A solenoid plunger turns a crank through dead centre by way of one link, 3,000 of which are needed a year, each for 6,000 transfers at an estimated starting pull of 555 N. From the crank's axis, with y along the plunger's path, the hardened 10 mm crank pin rests at (9.75, −13.93) mm and the hardened 5 mm plunger pin at (34.62, 0); the crank then turns 110°, and the link swings 29° to either side of the path. It runs in a 3 mm space in the crank and a 3 mm slot in the plunger whose floor is 7 mm behind the pin, and a shoulder on the crank passes 7.7 mm from the crank pin's centre and runs on 22.7 mm beyond it, with the link leaning 4° toward it at rest.

The pins' resting places set the centres: √(24.87² + 13.93²) = 28.5 mm. Both spaces are 3 mm wide, so the link is 2.5 mm thick and has 0.25 mm free on each side.

The starting load is small for steel. At the start the link carries at most 555/cos 29° = 635 N. Its weakest section, beside the crank pin, is 4.9 × 2.5 = 12.3 mm², which gives 52 MPa. What matters is wear, since thin eyes turn on hardened pins, and the jolt at each end, where the link halts the plunger. I therefore use 450 HB wear plate, laser cut, with both eyes drilled and reamed to 0.1 mm over their pins, then blackened.

The crank eye is 15 mm across and clears the shoulder by 0.2 mm. A strap of that width all along would hit it, because the lean leaves only about 6 mm beside the centreline at the shoulder's end. The waist is therefore 8 mm wide, blended into the eyes with 3 mm radii. The plunger's eye is 11 mm and stays 1.5 mm off the slot's floor.

The part in FreeCAD (millimetres):

```python
"""Core link. The origin is the crank pin's centre, midway through the thickness; y points along the link to the plunger pin."""

import math

import FreeCAD as App
import Part
from FreeCAD import Vector

RUN = 0.05  # added to the radius of each pin's hole
LINK_L = 28.5
SMALL_PIN_D = 5
CRANK_PIN_D = 10
LINK_T, LINK_WAIST, LINK_EYES, LINK_BLEND = 2.5, 8, (15, 11), 3


def blend(y, eye, way, up):
    """Points on the eye, midway and on the waist; way and up are the signs of y and z."""
    reach = eye / 2 + LINK_BLEND
    rise = LINK_WAIST / 2 + LINK_BLEND
    centre = Vector(-LINK_T / 2, y + way * math.sqrt(reach**2 - rise**2), up * rise)
    to_eye = (Vector(-LINK_T / 2, y, 0) - centre).normalize()
    to_waist = Vector(0, 0, -up)
    to_middle = (to_eye + to_waist).normalize()
    return [centre + d * LINK_BLEND for d in (to_eye, to_middle, to_waist)]


crank_top = blend(0, LINK_EYES[0], 1, 1)
crank_bottom = blend(0, LINK_EYES[0], 1, -1)
small_top = blend(LINK_L, LINK_EYES[1], -1, 1)
small_bottom = blend(LINK_L, LINK_EYES[1], -1, -1)
crank_end = Vector(-LINK_T / 2, -LINK_EYES[0] / 2, 0)
small_end = Vector(-LINK_T / 2, LINK_L + LINK_EYES[1] / 2, 0)

outline = Part.Wire([
    Part.Arc(*crank_top).toShape(),
    Part.LineSegment(crank_top[2], small_top[2]).toShape(),
    Part.Arc(*reversed(small_top)).toShape(),
    Part.Arc(small_top[0], small_end, small_bottom[0]).toShape(),
    Part.Arc(*small_bottom).toShape(),
    Part.LineSegment(small_bottom[2], crank_bottom[2]).toShape(),
    Part.Arc(*reversed(crank_bottom)).toShape(),
    Part.Arc(crank_bottom[0], crank_end, crank_top[0]).toShape(),
])
link = Part.Face(outline).extrude(Vector(LINK_T, 0, 0))

for y, pin in zip((0, LINK_L), (CRANK_PIN_D, SMALL_PIN_D)):
    link = link.cut(
        Part.makeCylinder(pin / 2 + RUN, 2 * LINK_T, Vector(-LINK_T, y, 0), Vector(1, 0, 0))
    )

result = link
Part.show(result)
```
